Above a laminator's frame, two uprights carry a tool bar and two film rollers between them. The same part is used left and right.

Heights are from the fixing screws' line, in the post's vertical axis:
- Side plate: the upright lies on its inner face, held by two M10 screws 28 mm apart. The plate's top edge is at +25 mm.
- Roller axles at +39 and +206 mm, tool bar at +378 mm. Each ends in a spigot of 14.95 mm diameter and 12 mm length, tapped M8, for a screw with a 20 mm washer.
- The spigots' shoulders are 15 mm from the side plate's face.
- Film pull: up to 316 N along the machine at the +206 mm roller. Assume that one upright takes it all.
- The rollers must stay parallel, or the film wrinkles.
- 240 a year.

Parallel rollers need stiffness along the machine, so the post is a flat plate standing edge-on to the film's pull. I laser-cut it from 15 mm S235, which fills the space between the shoulders and the side plate. The bores are reamed afterwards, because they set the rollers' distance from each other.

The post is 50 mm wide. At the upper roller the pull bends it by 316 × 206³ / (3 × 210,000 × 156,250) = 0.03 mm, and the stress is about 10 MPa.

Three 15 mm bores take the spigots. The spigots are 3 mm shorter than the plate is thick, so each M8 screw's washer pulls the upright firmly against the shoulder. Bar and axles then brace the two uprights sideways.

The foot overlaps the side plate by 54 mm and runs out to one side, 128 mm long in all. Two 11 mm holes take the fixing screws; two further holes of 9 mm are spare. The fixing holes don't align the upright: their 1 mm of play over 28 mm lets it lean by 206 / 28 = 7 mm at the upper roller. So both uprights must be set with the rollers measured parallel, to each other and to the laminator's own rollers, before the M10 screws are tightened. The top is rounded about the tool bar.

The model, in OpenSCAD:

```openscad
// Upright. x and z are the machine's, y counts from the middle of its thickness: the fixing screws' line is at z = 1149, the post's axis at x = -452.

$fn = 96;

CLEAR_8 = 9;
CLEAR_10 = 11;
IN = 360;
TOP = 1174;
UPRIGHT_X = -452;
UPRIGHT_W = 50;
UPRIGHT_Y = 345;
UPRIGHT_FOOT = 1120;
UPRIGHT_SCREWS = [for (side = [-1, 1]) [UPRIGHT_X + side * 28 / 2, 1149]];
UPRIGHT_SPIGOT = 15;  // on both ends of the tool bar and of the rollers' axles: it enters the upright
UPRIGHT_TOE = -555;  // x of the foot's free end
UPRIGHT_SPARES = [[UPRIGHT_X, 1240], [-526, 1149]];
FILM_ROLLERS = [[UPRIGHT_X, 1355], [UPRIGHT_X, 1188]];
TOOL_BAR = [UPRIGHT_X, 1527];
CORNER = 5;

// Sketches are in (x, z).

module holes(d, points) {
    for (p = points)
        translate(p) circle(d = d);
}

module post() {
    hull() {
        translate(TOOL_BAR) circle(r = UPRIGHT_W / 2);
        translate([UPRIGHT_X - UPRIGHT_W / 2, UPRIGHT_FOOT])
            square([UPRIGHT_W, TOOL_BAR[1] - UPRIGHT_FOOT]);
    }
}

module foot() {
    hull() {
        for (z = [UPRIGHT_FOOT + CORNER, TOP - CORNER])
            translate([UPRIGHT_TOE + CORNER, z]) circle(r = CORNER);
        translate([UPRIGHT_X, UPRIGHT_FOOT])
            square([UPRIGHT_W / 2, TOP - UPRIGHT_FOOT]);
    }
}

module outline() {
    // rounds the inner corner between the post and the foot
    offset(r = -CORNER) offset(delta = CORNER) {
        post();
        foot();
    }
}

module upright() {
    rotate([90, 0, 0])
        linear_extrude(height = IN - UPRIGHT_Y, center = true)
            difference() {
                outline();
                holes(CLEAR_10, UPRIGHT_SCREWS);
                holes(CLEAR_8, UPRIGHT_SPARES);
                holes(UPRIGHT_SPIGOT, concat([TOOL_BAR], FILM_ROLLERS));
            }
}

upright();
```
